This link joins the shoulder and elbow housings of a sealed underwater arm. Distances run along the tube from the shoulder axis.

- Shoulder socket: 76 mm bore, floor at 68.5 mm, rim at 95.5 mm, 80 mm outside. Ten M5 screws come through its floor on a 60 mm circle and reach 10 mm. They stand at 15° and every 30° after, but not at 165° and 195°. A 3 mm dowel stands 4 mm out at 180° on the same circle.
- Elbow socket: 76 mm bore, floor at 339 mm, rim at 315 mm. It has twelve M4 threads on a 60 mm circle, at 15° and every 30° after, for 12 mm screws that must enter it by 7 mm. A 3 mm dowel stands 4 mm out at 0° on the same circle.
- The elbow is fitted first, its screws driven from the shoulder end.
- Cables pass through the middle.
- Peak load 250 N m in bending or twist. Sea water at 20 bar outside, air inside.
- Make 60 a year.

With every joint face round about one axis, hollow 6061-T6 bar turned to size is the direct route. I hard anodise it for sea water and paint the outside.

The tube is 80 mm outside, to run flush with the shoulder, and 70 mm inside. At 250 N m the plain wall bends to about 12 MPa.

Each end is a 75.9 mm spigot with two O-rings, so the screws behind them stay dry. An inner flange takes the screws. The shoulder's is 10 mm thick because it holds the M5 threads; the elbow's is 5 mm, which leaves 7 mm of a 12 mm screw for the housing.

The shoulder flange has twelve holes in line with the elbow's. Ten are tapped and two are plain, and a long straight bit passes through all of them to the elbow screws.

The weakest place is the O-ring groove nearer the socket's rim at the elbow end, where 1.85 mm of wall is left. There 250 N m gives 34 MPa. The sea's 20 bar adds 22 MPa of compression along the tube and 40 MPa round it. Combined, that makes about 50 MPa, low for an alloy that yields at about 240 MPa.

CAD program (FreeCAD, mm):

```python
"""Upper arm tube."""

import math
import FreeCAD as App
import Part
from FreeCAD import Vector

UPPER_ARM = 394
SEAL_SLIP = 0.1
EDGE, BREAK, LEAD = 0.3, 0.2, 0.6  # broken edge; the same beside a seam; lead-in
GROOVE_WIDTH = 2
GROOVE_DEPTH = 1.15
PITCH = {2: 0.4, 2.5: 0.45, 3: 0.5, 4: 0.7, 5: 0.8, 6: 1, 8: 1.25}
CLEARANCE = {2: 2.4, 2.5: 2.9, 3: 3.4, 4: 4.5, 5: 5.5, 6: 6.6, 8: 9}
HEAD = {2: 3.8, 2.5: 4.5, 3: 5.5, 4: 7, 5: 8.5, 6: 10, 8: 13}  # ISO 4762
DOWEL = 3
DOWEL_PLAY = 0.1
AIR = 0.5  # between what turns and what stands


def joint_size(**sizes):
    """One size of joint, with the stations along its axis: z = 0 is the housing's mouth, +z leads to the cover."""
    s = dict(sizes)
    s["bearing_rear"] = s["gland"] + s["bearing_width"]
    s["hub_end"] = s["bearing_rear"] + s["nut"]
    s["boss_seat"] = s["hub_end"] + AIR + s["cup_wall"] - s["boss"]
    s["gear_rear"] = s["boss_seat"] + s["cup_length"]
    s["ledge"] = s["gear_rear"] - s["spline_width"]
    return s


LARGE = joint_size(gland=13, bearing_width=13, nut=4, cup_wall=0.7, cup_length=42, boss=3.2, spline_width=14)
SHOULDER = dict(front=83)
UPPER_TUBE = 80
SHOULDER_COLLAR = dict(nose=95.5)
ELBOW_COLLAR = dict(nose=79)
UPPER_BORE = 70
TUBE_FLANGE = 5
ROOM_CORNER = 1
SHOULDER_GAP = 0.2
ELBOW_END = dict(socket=76, floor=55, screws=12, screw=4, circle=60, hole=52)
SHOULDER_END = dict(socket=ELBOW_END["socket"], floor=68.5, screws=ELBOW_END["screws"], screw=5, length=16, circle=ELBOW_END["circle"], hole=50)
TUBE_GROOVES = (2.2, 5.7)
SHOULDER_FLOOR = 6
LEDGE_CLEAR = 0.5
TAPPED_FLANGE = SHOULDER_END["length"] - SHOULDER_FLOOR


def path(points):
    """Lays out a turned contour of (diameter, z) points. A third number breaks that corner: a chamfer, or a radius if it is negative.
    Gives the start, middle and end of each corner; only a rounded one has a middle."""
    out = []
    for k, (d, z, *corner) in enumerate(points):
        here = Vector(d / 2, 0, z)
        if not corner:
            out.append((here, None, here))
            continue
        back, ahead = ((Vector(p[0] / 2, 0, p[1]) - here).normalize() for p in (points[k - 1], points[(k + 1) % len(points)]))
        radius = max(-corner[0], 0)
        half = back.getAngle(ahead) / 2
        leg = radius / math.tan(half) if radius else corner[0]
        middle = here + (back + ahead).normalize() * (radius / math.sin(half) - radius) if radius else None
        out.append((here + back * leg, middle, here + ahead * leg))
    return out


def section(points):
    """The half section inside a closed contour, to revolve."""
    laid = path(points)
    edges = []
    for (start, middle, end), following in zip(laid, laid[1:] + laid[:1]):
        if middle is not None:
            edges.append(Part.Arc(start, middle, end).toShape())
        elif (end - start).Length > 1e-6:
            edges.append(Part.LineSegment(start, end).toShape())
        edges.append(Part.LineSegment(end, following[0]).toShape())
    return Part.Face(Part.Wire(edges))


def turned(points):
    """The solid that this contour makes about the z axis."""
    return section(points).revolve(Vector(0, 0, 0), Vector(0, 0, 1), 360)


def band(inside, outside, z0, z1):
    """The contour of a plain ring."""
    return [(inside, z0), (outside, z0), (outside, z1), (inside, z1)]


def shaft_groove(bore, z):
    """O-ring groove in a spigot that enters this bore."""
    return band(bore - 2 * GROOVE_DEPTH, bore + 1, z, z + GROOVE_WIDTH)


def round_about(circle, count, phase=0):
    return [(circle / 2 * math.cos(a), circle / 2 * math.sin(a)) for a in (math.radians(phase + 360 * k / count) for k in range(count))]


def holes(spots, d, z, thick):
    """The cutters of a pattern of holes through a flange that starts at this height."""
    return [Part.makeCylinder(d / 2, thick, Vector(x, y, z)) for x, y in spots]


def end_spots(end):
    return round_about(end["circle"], end["screws"], 180 / end["screws"])


def head_room_flat():
    """How far from the tube's axis the shoulder housing has room for screw heads, on the side of its gear."""
    return SHOULDER["front"] - LARGE["ledge"] - LEDGE_CLEAR


def shoulder_spots(screwed=True):
    """They lie in line with the elbow's twelve. The two behind the gear's ledge take no screw, and the dowel stands between them."""
    return [spot for spot in end_spots(SHOULDER_END) if (HEAD[SHOULDER_END["screw"]] / 2 - spot[0] < head_room_flat()) == screwed]


SHOULDER_DOWEL = (-SHOULDER_END["circle"] / 2, 0)


def upper_tube_room():
    """Where the tube's wide bore starts and ends, between its two inner flanges."""
    return SHOULDER_END["floor"] + TAPPED_FLANGE, UPPER_ARM - ELBOW_END["floor"] - TUBE_FLANGE


def upper_tube_contour():
    """Each end is drawn against the floor of its socket, behind two O-rings, so that its screws stay dry."""
    a, b, (room_from, room_to) = SHOULDER_END, ELBOW_END, upper_tube_room()
    start, end = a["floor"], UPPER_ARM - b["floor"]
    foot, step = SHOULDER_COLLAR["nose"] + SHOULDER_GAP, UPPER_ARM - ELBOW_COLLAR["nose"] - SHOULDER_GAP
    return [(a["hole"], start, EDGE), (a["socket"] - SEAL_SLIP, start, LEAD), (a["socket"] - SEAL_SLIP, foot), (UPPER_TUBE, foot, BREAK), (UPPER_TUBE, step, BREAK), (b["socket"] - SEAL_SLIP, step),
            (b["socket"] - SEAL_SLIP, end, LEAD), (b["hole"], end, EDGE), (b["hole"], room_to), (UPPER_BORE, room_to, -ROOM_CORNER), (UPPER_BORE, room_from, -ROOM_CORNER), (a["hole"], room_from)]


def upper_tube_grooves():
    """Bore and lower flank of each O-ring groove."""
    return [(SHOULDER_END["socket"], SHOULDER_END["floor"] + g) for g in TUBE_GROOVES] + [(ELBOW_END["socket"], UPPER_ARM - ELBOW_END["floor"] - GROOVE_WIDTH - g) for g in TUBE_GROOVES]


def upper_tube_patterns():
    """A long straight bit reaches the elbow's twelve screws through the twelve holes of the other flange."""
    foot, room_to = SHOULDER_END["floor"], upper_tube_room()[1]
    screw = SHOULDER_END["screw"]
    return [*holes(shoulder_spots(), screw, foot, TAPPED_FLANGE),
            *holes(shoulder_spots(screwed=False), screw - PITCH[screw], foot, TAPPED_FLANGE),
            *holes([SHOULDER_DOWEL], DOWEL + DOWEL_PLAY, foot, TAPPED_FLANGE),
            *holes(end_spots(ELBOW_END), CLEARANCE[ELBOW_END["screw"]], room_to, TUBE_FLANGE),
            *holes(round_about(ELBOW_END["circle"], 1), DOWEL + DOWEL_PLAY, room_to, TUBE_FLANGE)]


contour = upper_tube_contour()
grooves = [shaft_groove(*g) for g in upper_tube_grooves()]
patterns = upper_tube_patterns()

piece = turned(contour)
for groove in grooves:
    piece = piece.cut(turned(groove))
piece = piece.cut(patterns)

result = piece
Part.show(result)
```
